Please design the first reduction gear in the wheel drive of a floor robot. It turns freely on a fixed 2 mm steel pin between two thrust faces 8.6 mm apart. Measure from the outboard one.

- Input: 11-tooth nylon pinion, module 0.7, 20 degrees, profile shift +0.35, 17.85 mm away, teeth from 0.1 to 4.1 mm.
- Output: 46-tooth bronze gear, same module, shift -0.35, 20.65 mm away, teeth from 4.5 to 8.5 mm.
- The reduction here is 40 to 11, then 46 to 13.

At a stall the input tooth force is 4 N and the output tooth force 12 N, in either direction. It runs at 1,320 rpm in a closed case with 15.1 mm of radius free. We need 600,000 a year.

Two meshes side by side on one pin call for a compound gear: 40 teeth for the input, 13 for the output. The shifts mirror the neighbours', -0.35 on the wheel and +0.35 on the pinion, which also thickens the small teeth at their root.

The worst tooth carries 12 N over 4 mm of face. With a form factor of about 0.3 that is 12 / (4 x 0.7 x 0.3) = 14 MPa, which acetal bears, and it slides well on steel. At 600,000 a year it is injection moulded in one piece.

The wheel is 4 mm wide and the pinion 4.4 mm, 8.4 mm together, so 0.2 mm of end play remains. The extra 0.4 mm keeps the wheel's side off the bronze gear. A 2 mm web joins hub and rim, and the rim is 1.7 mm thick under the teeth, so the wheel has no thick disc to sink and distort. The bore is 2.15 mm, for free running on the pin.

CAD program (build123d, mm):

```python
"""First wheel gear. z = 0 is the wheel's outer face, 0.1 mm from the outboard thrust face; +z points inboard."""

import functools
from math import acos, cos, degrees, pi, radians, sin, tan
from build123d import *

DRAFT = 0.6
MODULE, FACE = 0.7, 4
SHIFT = 0.35  # of the pinions; their wheels have the opposite
WHEEL_TEETH = ((40, 13), (46, 13), 54)
GEAR_PIN = 2


def disc(d, *centres):
    with BuildSketch() as sketch:
        with Locations(*(centres or [(0, 0)])):
            Circle(d / 2)
    return sketch.sketch


def outline(*points):
    """A closed outline. (x, y, r) is a rounded corner; (mx, my, x, y) is reached on an arc through (mx, my)."""
    ends = [p[2:] if len(p) == 4 else p[:2] for p in points]
    with BuildSketch() as sketch:
        add(Face(Wire([Edge.make_three_point_arc(start, point[:2], end) if len(point) == 4 else Edge.make_line(start, end) for start, point, end in zip([ends[-1], *ends], points, ends)])))
        for point in points:
            if len(point) == 3:
                fillet(sketch.vertices().sort_by_distance((*point[:2], 0))[0], point[2])
    return sketch.sketch


def polar(r, angle, centre=(0, 0)):
    return centre[0] + r * cos(radians(angle)), centre[1] + r * sin(radians(angle))


def drawn(sketch, start, end, along="z", draft=DRAFT):
    """Extrudes with draft: true to size at start, and narrowing toward end."""
    plane, way = {"x": (Plane.YZ, 1), "y": (Plane.XZ, -1), "z": (Plane.XY, 1)}[along]
    solids = []
    for face in sketch.faces():
        solid = Solid.extrude(face, (0, 0, way * (end - start)))
        if draft:
            sides = [f for f in solid.faces() if abs(f.normal_at().Z) < 0.5]
            solid = solid.draft(sides, Plane((0, 0, 0), z_dir=(0, 0, way * (end - start))), draft)
        solids.append(plane.offset(way * start).location * solid)
    return Part(solids)


def turned(*points):
    """Revolves an (r, z) outline about z."""
    return Solid.revolve(Plane.XZ.location * outline(*points).face(), 360, Axis.Z)


@functools.cache
def teeth(count, shift=0, module=MODULE):
    """Involute teeth of 20 degrees, with backlash; one tooth lies on +x."""
    pitch, pressure = module * count / 2, radians(20)
    base, root, tip = pitch * cos(pressure), pitch - module * (1.25 - shift), pitch + module * (1 + shift - max(shift, 0) / 2)
    on_pitch = (pi / 2 + 2 * shift * tan(pressure) - 0.1) / count + tan(pressure) - pressure
    half = lambda r: degrees(on_pitch - tan(acos(min(base / r, 1))) + acos(min(base / r, 1)))
    foot = base if base > root + 0.1 else root
    mid, points = (foot + tip) / 2, []
    for k in range(count):
        at = lambda r, side: polar(r, 360 * k / count + side * half(r))
        points += [at(root, -1), *[at(foot, -1)] * (foot > root), at(mid, -1) + at(tip, -1), at(tip, 1), at(mid, 1) + at(foot, 1), *[at(root, 1)] * (foot > root)]
    return outline(*points)


def spur(count, shift, low, high, bore, module=MODULE):
    """A ring of teeth."""
    return drawn(teeth(count, shift, module) - disc(bore), low, high, draft=0)


def compound_gear(wheel, pinion, module=MODULE, face=FACE, gap=0.4):
    rim, hub, bore = module * (wheel - 3.2) / 2 - 1.7, module * (pinion + 3.4) / 2 + 0.3, GEAR_PIN / 2 + 0.075
    with BuildPart() as gear:
        add(turned((bore, 0), (hub, 0), (hub, face / 4), (rim, face / 4), (rim, face * 3 / 4), (hub, face * 3 / 4), (hub, face), (bore, face)))
        add([spur(wheel, -SHIFT, 0, face, 2 * rim, module), spur(pinion, SHIFT, face, 2 * face + gap, 2 * bore, module)])
    return gear.part


result = compound_gear(*WHEEL_TEETH[0])
```
